Operators pull an air filter out of the side of a cooling machine and wash it; this part stiffens the filter's 1.5 mm open-cell cloth, which is fixed to its inner face, and keeps knocks off the soft condenser fins about 15 mm behind. It lies against the back of a plastic frame's rim, over an opening 499 mm wide and 562 high, and has room for 501.5 mm between the frame's magnet posts, 585 mm in height and 4 mm in depth. At most 0.77 m³/s of air is drawn through it, four small magnets hold the whole filter in place, and 2,000 are needed a year.

The grid must stay flat and light, pass air freely and survive washing. I punch it from 1.5 mm aluminium sheet and powder coat it, so the many cut edges cannot rust. It weighs about 0.35 kg (0.087 m² of metal × 1.5 mm × 2.7); steel would put 1 kg on the four magnets.

There are 418 square holes of 22 mm, in 19 columns and 22 rows, all made with one turret punch. They open 418 × 22² = 0.202 m², so the air passes at no more than 0.77 / 0.202 = 3.8 m/s. Bars are 3 mm wide, and every third one is 5 mm to stiffen the sheet.

The outline is 501 × 578 mm. That laps the frame by only 1 mm along the sides. At top and bottom the lap is 8 mm, which gives the glue its main seat.

Each side edge has two notches, 20 mm long and 1 mm deep, centred on the posts 200 mm above and below the middle. Straight edges would have only 0.5 mm of play between the posts in all. The powder coat takes about 0.15 mm of that, and a scatter of only 0.1% in the plastic's shrinkage moves the posts by 0.5 mm, so some frames would not take the grid. The notches leave 1.2 mm beside each post and give up the side lap only there. With that much play the posts don't centre the grid, so it is centred between them by eye as it is glued; more than 1 mm off would open a slit along one side.

The model, in CadQuery:

```python
"""Filter grid. Square holes in groups of three by three; it stiffens the filter cloth and guards the fins."""

import cadquery as cq

WINDOW_Y, WINDOW_Z = (326, 855), (133, 725)
FILTER = (WINDOW_Y[1] - WINDOW_Y[0] - 2, WINDOW_Z[1] - WINDOW_Z[0] - 2)
FILTER_RIM = 14
GRID, GRID_T, GRID_HOLE, GRID_PITCH, GRID_GROUP = (FILTER[0] - 2 * FILTER_RIM + 2, FILTER[1] - 12), 1.5, 22, 25, 77
NOTCH, POST_SPAN = (1, 20), 400  # notches, deep and long, that clear the frame's magnet posts


def row(count, pitch):
    return [(k - (count - 1) / 2) * pitch for k in range(count)]


columns, rows = ([group + step for group in row(groups, GRID_GROUP) for step in row(3, GRID_PITCH)][1:-1] for groups in (7, 8))
notches = [(u, v) for u in row(2, GRID[0]) for v in row(2, POST_SPAN)]

result = (
    cq.Workplane("XY")
    .rect(*GRID)
    .pushPoints([(u, v) for u in columns for v in rows])
    .rect(GRID_HOLE, GRID_HOLE)
    .extrude(GRID_T)
    .pushPoints(notches)
    .rect(2 * NOTCH[0], NOTCH[1])
    .cutBlind(GRID_T)
)
```
